We need the hub that joins a motor's magnet ring to its shaft and shows the rotor's angle to a sensor behind it; at six a robot, that is 1,800 a year. The magnet ring has a 26 mm bore and is 18 mm long. Measured back from its front end, a fixed bearing hub 17 mm across reaches in to 10.3 mm, and the steel shaft, which has a 2.6 mm bore there, offers a shoulder at 10.8 and then a 4.52 mm seat to 15.0, the last 0.3 of it bevelled. An encoder magnet, 21 mm outside, 14 inside and 1.5 thick, must have its front face at 17.5. A holder 6 mm across, which turns at another speed, occupies 15.8 to 18.8 on the axis. The torque peaks at 0.97 N m, at speeds up to 2,450 rpm.

The fixed hub fills the front half, so the part is a cup: a thin sleeve under the magnets, and a floor behind the hub that grips the shaft. The sleeve is 25.97 mm outside for bonding and 23.5 inside, which clears the hub by 3.25 mm. At the back a 28 mm rim, 0.8 thick, stops the magnet ring.

The floor starts at the shaft's shoulder. Its 4.49 mm bore is 0.03 under the shaft. Over the 3.9 mm of seat before the bevel the peak torque asks for 970 / 2.26 / (π × 4.52 × 3.9) = 7.8 MPa of friction, and 7075-T6 can keep a tight press where a softer alloy might yield.

A 21.05 mm recess, 1.3 deep, centres the encoder magnet, and a 7 mm pocket leaves 0.5 mm round the holder. Everything is round, so one turned piece keeps magnets, bore and recess on one axis.

CAD program (CadQuery, mm):

```python
"""Rotor cup. +z points to the front, and the magnet ring's front end lies at z = -22.2."""

import cadquery as cq

LEAD_IN = 0.3
GLUE = 0.05
FLOAT = 0.2
STACK = 14
ROTOR_BORE = 26
ROTOR_OVER = 2
CUP_BORE = 23.5
CUP_RIM = 0.8
SHAFT_END_D = 4.5
BALL_B = 4
HOLDER_D, HOLDER_L, HOLDER_POCKET = 6, 3, 1.3  # the holder on the axis: across, long, and how far it reaches back from Z_MAGNETS
ROTOR_MAGNET = (21, 14, 1.5)
Z_STACK = -38.2  # the back of the stator's core, STACK long; the magnet ring stands out by ROTOR_OVER at each end
Z_BALLS = -24.5
Z_MAGNETS = -39.7  # the encoder magnet's front face
Z_HOLDER = Z_MAGNETS - HOLDER_POCKET


def turn(*points):
    """Revolves a half section of (diameter, z) about z."""
    return cq.Workplane("XZ").polyline([(d / 2, z) for d, z in points]).close().revolve(360, (0, 0, 0), (0, 1, 0))


Z_CUP, Z_SHAFT_END = Z_BALLS - 2 * BALL_B - 0.5, Z_HOLDER + HOLDER_L + 0.8

outside, front, rim, seat, room = ROTOR_BORE - 0.03, Z_STACK + STACK + ROTOR_OVER, Z_STACK - ROTOR_OVER, ROTOR_MAGNET[0] + GLUE, HOLDER_D + 1
part = turn((CUP_BORE, front), (outside, front), (outside, rim), (ROTOR_BORE + 2, rim), (ROTOR_BORE + 2, rim - CUP_RIM), (seat, rim - CUP_RIM), (seat, Z_MAGNETS), (room, Z_MAGNETS),
            (room, Z_SHAFT_END - FLOAT), (SHAFT_END_D - 0.01, Z_SHAFT_END - FLOAT), (SHAFT_END_D - 0.01, Z_CUP), (CUP_BORE, Z_CUP))
part = part.faces(">Z").edges(cq.selectors.RadiusNthSelector(-1)).chamfer(LEAD_IN)

result = part
```
